Design the lid of a display grand piano, fixed open at 35° with its front section folded back on top.

x runs from the key end, y inwards from the outer face of the case's straight side, z up from the rim. The lid covers the wing-shaped case, 108 mm wide, from x = 50 to the tail at x = 147; take over that plan. Unfolded, the front section would reach x = 16.

The lower edge rests on the straight side's rim, 3.5 mm wide. That has two mortises, 10.4 x 1.9 mm and 3.4 deep, centred at x = 58 and 98, y = 1.75. A round stick, 2.2 mm thick at its tip, meets the underside at x = 57.2, y = 63.6, z = 43.7. It leans 37.5° from vertical towards the straight side, and its tip goes 3 mm further. The lid is glued into the mortises and onto the tip.

Someone may press the free edge with 10 N. Sixty a year, indoors.

Since it never closes, the lid and its folded section are one resin print, with no hinge to make or align. The main plate is 3.2 mm thick against warping. The folded flap adds 2.2 mm over 34 mm of length, with a raised border round a field sunk 0.6 mm.

The stick's seat is 3 mm deep, which would leave only 0.2 mm of the plate. It falls under the flap, where the two together are 4.8 mm thick, so 1.8 mm remains. A chamfer leads the tip in as the lid is swung down.

The lower edge is cut level to bear on the rim. Two tabs, 10 x 1.5 x 3 mm, stop it sliding either way. Their glue also holds the lid down. Abreast of the stick, 10 N on the free edge doesn't lift the lower edge: the slim stick pushes back along its own length, with 10 x 87 / 76 = 11.4 N by moments about the tabs, of which 9.1 N goes upwards and 7 N outwards against the tabs. At the tail, 49 mm past the rear tab, 10 N lifts the front one, 40 mm before it, with 10 x 49 / 40 = 12 N, and the stick's push adds 3 N. Each tab has some 60 mm² of glued sides, which hold 60 N even at 1 MPa.

It prints standing on its straight front edges, because a large plate lying flat would tend to warp.

The part in CadQuery (millimetres):

```python
"""Lid. With its flap, in its open pose, about the line where its underside meets the spine (the case's straight side).

x and z are the brief's; y = 0 lies 1.2 mm in from the spine's outer face, and y points outwards, against the brief's.
"""

import cadquery as cq
from math import cos, radians, sin

GAP = 0.2
LEAD = 0.4
CASE_H, HALF_W, LENGTH, WALL = 33, 54, 147, 3.5
CORNER_X = 62.5
TAIL_R, HIP_R, HIP_ANGLE, HIP_RUN = 38, 34, 80, 13
DECK_TOP = 24
BAR_H = 4
LID_X, LID_T, LID_ANGLE, LID_LAND, LID_EDGE, LID_CORNER = 50, 3.2, 35, 1.2, 0.6, 1
TABS, TAB_L, TAB_T, TAB_H = [58, 98], 10, 1.5, 3
FLAP_L, FLAP_T, FLAP_BORDER, FLAP_SUNK = 34, 2.2, 3.5, 0.6
LOCK_RAIL_W, LOCK_RAIL_H, LOCK_RAIL_END, LOCK_RAIL_EDGE = 2, 0.7, 4, 0.5
PROP_X = 57.2
PROP_Y = -47
PROP_LEAN = 37.5
PROP_TIP_R = 1.1
PROP_SEAT = 3
BAR_TOP = DECK_TOP + BAR_H
LID_Y, TAB_Y = HALF_W - LID_LAND, HALF_W - WALL / 2
PROP_TO_LID = (CASE_H - BAR_TOP) * cos(radians(LID_ANGLE)) + (LID_Y - PROP_Y) * sin(radians(LID_ANGLE))
PROP_L = PROP_TO_LID / cos(radians(PROP_LEAN - LID_ANGLE)) + PROP_SEAT
PROP_FOOT = cq.Plane(
    origin=(PROP_X, PROP_Y - LID_Y, BAR_TOP - CASE_H),
    xDir=(1, 0, 0),
    normal=(0, sin(radians(PROP_LEAN)), cos(radians(PROP_LEAN))),
)


def wing(front):
    """Plan of the case from x = front to the tail."""
    c, s = cos(radians(HIP_ANGLE)), sin(radians(HIP_ANGLE))
    tail_y = HALF_W - TAIL_R
    hip = (LENGTH - HIP_R + HIP_R * c, tail_y - HIP_R * s)
    run = (hip[0] - HIP_RUN * s, hip[1] - HIP_RUN * c)
    return (
        cq.Workplane("XY")
        .moveTo(CORNER_X, -HALF_W)
        .lineTo(front, -HALF_W)
        .lineTo(front, HALF_W)
        .lineTo(LENGTH - TAIL_R, HALF_W)
        .tangentArcPoint((LENGTH, tail_y), relative=False)
        .tangentArcPoint(hip, relative=False)
        .lineTo(*run)
        .tangentArcPoint((CORNER_X, -HALF_W), relative=False)
        .close()
    )


def flap():
    """The front of the lid, folded back on it."""
    leaf = (
        cq.Workplane("XY")
        .box(FLAP_L, 2 * HALF_W, FLAP_T, centered=(False, True, False))
        .edges("|Z")
        .fillet(LID_CORNER)
        .faces("|Z")
        .edges()
        .fillet(LID_EDGE)
    )
    # sunk field inside the border, and the lock rail on its free edge
    field_l, field_w = FLAP_L - 2 * FLAP_BORDER, 2 * (HALF_W - FLAP_BORDER)
    field = (
        cq.Workplane("XY", origin=(FLAP_L / 2, 0, FLAP_T - FLAP_SUNK))
        .rect(field_l - 2 * FLAP_SUNK, field_w - 2 * FLAP_SUNK)
        .workplane(offset=FLAP_SUNK)
        .rect(field_l, field_w)
        .loft(ruled=True)
    )
    rail = cq.Workplane("XY", origin=(FLAP_L - FLAP_BORDER, 0, FLAP_T)).box(
        LOCK_RAIL_W, 2 * (HALF_W - LOCK_RAIL_END), LOCK_RAIL_H, centered=(False, True, False)
    )
    return leaf.cut(field).union(rail).faces(">Z").edges().fillet(LOCK_RAIL_EDGE)


lid = (
    wing(LID_X)
    .extrude(LID_T)
    .edges("|Z")
    .filter(lambda e: e.Center().x < CORNER_X + 1)
    .fillet(LID_CORNER)
    .faces("|Z")
    .edges()
    .fillet(LID_EDGE)
    .union(flap().translate((LID_X, 0, LID_T)))
    .translate((0, -LID_Y, 0))
    .rotate((0, 0, 0), (1, 0, 0), -LID_ANGLE)
)

# land and tabs on the spine, and the prop's seat with its lead-in
below = cq.Workplane("XY").rect(4 * LENGTH, 4 * LENGTH).extrude(-LENGTH)
tabs = (
    cq.Workplane("XY", origin=(0, TAB_Y - LID_Y, -TAB_H))
    .pushPoints([(x, 0) for x in TABS])
    .rect(TAB_L, TAB_T)
    .extrude(TAB_H + LID_T)
)
lid = lid.cut(below).union(tabs).faces("<Z").edges().chamfer(LEAD)

prop = cq.Workplane(PROP_FOOT).circle(PROP_TIP_R + GAP).extrude(PROP_L)
seat_mouth = PROP_FOOT.toWorldCoords((0, 0, PROP_L - PROP_SEAT)).toTuple()
lid = lid.cut(prop).edges(cq.selectors.NearestToPointSelector(seat_mouth)).chamfer(LEAD)

result = lid
```
